A camera dome turns on top of a robot's mast. We need the fixed housing below it, which holds the pan actuator and keeps the rain out.

Measure up from the mast's top plate, 114 mm across, with four holes for M4 screws from below on a 105 mm circle. The actuator is 54 mm across and 30 mm long. It hangs from its upper face by three M3 screws on a 47 mm circle, put in from above. A 30 x 37 x 4 mm shaft seal goes round its output. The dome, also 114 mm across, turns with its underside at 48 mm. A 4.5 mm cable comes in from the rear through a grommet that needs a 9 mm hole, and ends at the actuator's side. A 3 mm lead leaves the actuator's underside and has to bend back up through its hollow shaft to the dome.

The load is the dome and camera, under 1 kg, with driving shocks. Thirty a year.

This is a cup turned upside down: closed at the top, where the actuator hangs, and open at the bottom, where the mast's plate shuts it. All of it is round, so it is turned from 6061-T6, then drilled and tapped.

It is 47 mm high, which leaves the dome 1 mm of running gap. The roof is 5 mm thick: enough to sink the three M3 heads flush under the dome and to hold the 4 mm seal in a 37 mm bore. Below the roof remain 42 mm, so the lead has 12 mm under the actuator.

The outside matches plate and dome at 114 mm. Inside it is 96 mm, and the 9 mm wall takes the four M4 threads, 8 mm deep, from below. No screw then breaks the outside. The cable's 9 mm hole goes through the upright rear wall, at 26 mm, so rain running down the roof doesn't meet an upward-facing opening.

The part in CadQuery (millimetres):

```python
"""Head base. The top face of the mast's plate lies at z = 694, and the rear is -x."""

import math
import cadquery as cq

PITCH = {3: 0.5, 4: 0.7, 5: 0.8, 6: 1, 8: 1.25, 10: 1.5, 12: 1.75}  # ISO 261
CLEARANCE = {3: 3.4, 4: 4.5, 5: 5.5, 6: 6.6, 8: 9}  # ISO 273


def polar(radius, angle):
    return radius * math.cos(math.radians(angle)), radius * math.sin(math.radians(angle))


def bolt_circle(count, diameter, first=0):
    return [polar(diameter / 2, first + 360 * k / count) for k in range(count)]


HEAD_D = 114
HEAD_Z = 694
HEAD_TOP = 741
GROMMET_Z = 720
HEAD_SCREWS = bolt_circle(4, 105, 45)
PAN_CASE_SCREWS = bolt_circle(3, 47)


def tapped(body, plane, points, m, depth):
    """A blind thread, with the tap drill's run-out under it."""
    core = round(m - PITCH[m] + 0.01, 1)
    threads = plane.pushPoints(points).circle(m / 2).extrude(depth)
    drills = plane.pushPoints(points).circle(core / 2).extrude(depth + 2 * PITCH[m])
    return body.cut(threads).cut(drills)


def countersunk(body, plane, points, m):
    """For ISO 10642 heads."""
    return body.copyWorkplane(plane).pushPoints(points).cskHole(CLEARANCE[m], 2 * 1.12 * m, 90)


part = (
    cq.Workplane("XY", origin=(0, 0, HEAD_Z))
    .circle(HEAD_D / 2)
    .extrude(HEAD_TOP - HEAD_Z)
    .faces("<Z")
    .workplane()
    .hole(96, HEAD_TOP - 5 - HEAD_Z)
    .edges("<Z or >Z")
    .chamfer(0.5)
    .faces(">Z")
    .workplane()
    .hole(37)  # seat for the pan seal
    .edges(cq.selectors.RadiusNthSelector(0))
    .chamfer(0.5)
)
part = tapped(part, cq.Workplane("XY", origin=(0, 0, HEAD_Z)), HEAD_SCREWS, 4, 8)
part = part.cut(cq.Workplane("YZ", origin=(-HEAD_D / 2, 0, GROMMET_Z)).circle(9 / 2).extrude(12))
part = countersunk(part, cq.Workplane("XY", origin=(0, 0, HEAD_TOP)), PAN_CASE_SCREWS, 3)

result = part
```
